A tracked robot's sprocket sits outboard of the hull. This part holds its shaft, so that the belt's pull stays off the gear motor. Distances run outward from the hull's outer face, in mm.

- Hull side: 7 thick, with a 54.4 opening and four 6.6 holes on a 72 circle.
- Gear motor: bears on the wall's inner face. It has a centring boss 41.95 across and 3 high, and four M6 threads on the 72 circle.
- Shaft: runs in two 6004 bearings, 42 outside, at 1.5 to 13.5 and 37 to 49. It must be located both ways.
- Lip seal, 47 outside and 7 wide, outboard of the bearings, on a turning hub 30 across.
- Load: 1,000 N radial at 85, fixed in direction.
- Room: end before 65; beyond 55, stay within 58 diameter.
- Grit and mud outside.
- Ten a year.

The load hangs outside both bearings, so the outer one carries 1,000 × 77.5 / 35.5 = 2.2 kN. The housing is a 54 mm tube with an 88 mm flange, turned from 6061. Where the tube leaves the flange, 79 N m gives about 8 MPa.

Both bearings sit in one 42 mm bore, finished in the same chucking as spigot and flange, so they line up with each other and with the wall. The bore's open end also centres the motor's boss. A 2 mm shoulder stops the outer bearing, and a circlip groove at the inner end holds the other. The load doesn't turn, so the outer rings need no press fit.

The spigot is 6.5 mm long in a 7 mm wall. It ends 0.5 short of the motor, so the four M6 screws clamp the wall itself. The nose ends at 60 mm, with a 9 mm deep seat that sinks the seal 2 mm.

The model, in CadQuery:

```python
"""Drive housing."""

import cadquery as cq

HULL_T = 2
DOUBLER_T = 5
SIDE_T = HULL_T + DOUBLER_T
DRIVE = dict(spigot=54, short=0.5, flange=88, flange_t=6, pcd=72, long=60, bearings=(1.5, 37), seal=51)  # the spigot ends short of the motor, so that the screws clamp the wall
CLEAR = {2: 2.4, 3: 3.4, 4: 4.5, 5: 5.5, 6: 6.6, 8: 9, 12: 12.5}


def half_section(*corners, edge):
    """Outline to revolve about Z, through (diameter, z), counter-clockwise; every square outside corner is chamfered."""
    points = [cq.Vector(d / 2, z) for d, z in corners]
    outline = []
    for a, b, c in zip(points[-1:] + points, points, points[1:] + points[:1]):
        u, v = b - a, c - b
        if abs(u.dot(v)) < 1e-6 and u.cross(v).z > 0:
            cut = min(edge, 0.4 * u.Length, 0.4 * v.Length)
            outline += [b - u.normalized() * cut, b + v.normalized() * cut]
        else:
            outline.append(b)
    return cq.Workplane("XZ").polyline([(p.x, p.y) for p in outline]).close()


d, bore, first, shoulder = DRIVE["spigot"], 42, DRIVE["bearings"][0], DRIVE["bearings"][1] + 12  # H7 for two 6004, whose outer rings stand still under the load
short, flange, flange_t, long, seal = (DRIVE[k] for k in ("short", "flange", "flange_t", "long", "seal"))

housing = half_section(
    (bore, short - SIDE_T), (d, short - SIDE_T), (d, 0), (flange, 0), (flange, flange_t), (d, flange_t), (d, long), (47, long), (47, seal),
    (37, seal), (37, shoulder), (bore, shoulder), (bore, first), (44.5, first), (44.5, first - 1.85), (bore, first - 1.85), edge=0.3,
).revolve(360, (0, 0, 0), (0, 1, 0))

screw_holes = (
    cq.Workplane("XY")
    .polarArray(DRIVE["pcd"] / 2, 45, 360, 4)
    .circle(CLEAR[6] / 2)
    .extrude(flange_t)
)

result = housing.cut(screw_holes)
```
